The visible end panel of a pallet shuttle closes the space in front of its end plate. It is joined to a bent band of 3 mm sheet that forms the top and the ends. Positions in mm: x from the shuttle's middle, z from the rail.

- Band, outside faces: ends at x ±475, from z 104 up; top at z 152, dipping to z 140 between x ±243, with slopes out to ±277. Bends have an inside radius of 5.
- Wheels Ø130 at x ±314, z 65, turn in this panel's plane.
- Small wheels Ø78 at x ±418, z 40, stand just behind it.
- Lamps behind it reach up to z 81.5 and must be seen, as must the obstacle sensor and buttons between them.
- It takes knocks from hands and pallets, at −40 to +50 °C.
- 400 a year.

This is a flat panel, so it is laser-cut from 3 mm S235, the band's own thickness, which welds easily. Powder coat goes on after welding.

The upper outline follows the band's outside faces, dip included, and the panel covers the band's edge. Its R8 outer corners match the band's bends: 5 mm inside plus 3 mm of sheet.

The lower edge runs at z = 83. That leaves the lamps in view and passes the small wheels by 4 mm. Towards the ends it rises to z = 104, where the band's ends stop.

The large wheels share the panel's plane, so each gets an arch of 70 mm radius, 5 mm clear of the tread. Above the arch 17 mm of sheet remains, stiffened by the band behind it. The arches' lower corners are rounded to R2.

The part in FreeCAD (millimetres):

```python
"""Fascia front. x runs from the shuttle's middle and y is the height above the rail; z = 0 lies on the band's edge, and the sheet's thickness runs outward from it."""

import FreeCAD as App
import Part
from FreeCAD import Vector


def both(*points):
    """The points and their mirror images in the first coordinate."""
    return [(side * p[0], *p[1:]) for side in (-1, 1) for p in points]


def upright_edges(shape, low, high):
    """The edges along the sheet's thickness with y from low to high."""
    return [e for e in shape.Edges
            if abs(e.CenterOfMass.z - FASCIA_T / 2) < 0.01 and low < e.CenterOfMass.y < high]


WHEEL_D = 130
AXLE_Z = WHEEL_D / 2  # height of the large wheels' axles
WHEEL_X = 314
TOP_Z, DIP_Z = 149, 137  # the end plate's top edge, which the band lies on
FASCIA_T = 3
FASCIA_BEND = 5
FASCIA_X, FASCIA_DIP = 475, (243, 277)
FASCIA_END_Z, FASCIA_TAPER_X, FASCIA_LOW_Z = 104, 420, 83
ARCH_R = 70
FASCIA_TOP, FASCIA_LOW_TOP = TOP_Z + FASCIA_T, DIP_Z + FASCIA_T

half = [(FASCIA_TAPER_X, FASCIA_LOW_Z), (FASCIA_X, FASCIA_END_Z), (FASCIA_X, FASCIA_TOP), (FASCIA_DIP[1], FASCIA_TOP), (FASCIA_DIP[0], FASCIA_LOW_TOP)]
outline = [Vector(x, z, 0) for x, z in half + [(-x, z) for x, z in reversed(half)]]
front = Part.Face(Part.makePolygon(outline + outline[:1])).extrude(Vector(0, 0, FASCIA_T))
front = front.makeFillet(FASCIA_BEND + FASCIA_T, upright_edges(front, FASCIA_LOW_TOP - 1, FASCIA_TOP + 1))
for x, z in both((WHEEL_X, AXLE_Z)):
    front = front.cut(Part.makeCylinder(ARCH_R, FASCIA_T + 2, Vector(x, z, -1)))
front = front.makeFillet(2, upright_edges(front, FASCIA_LOW_Z - 1, FASCIA_LOW_Z + 1))

result = front
Part.show(result)
```
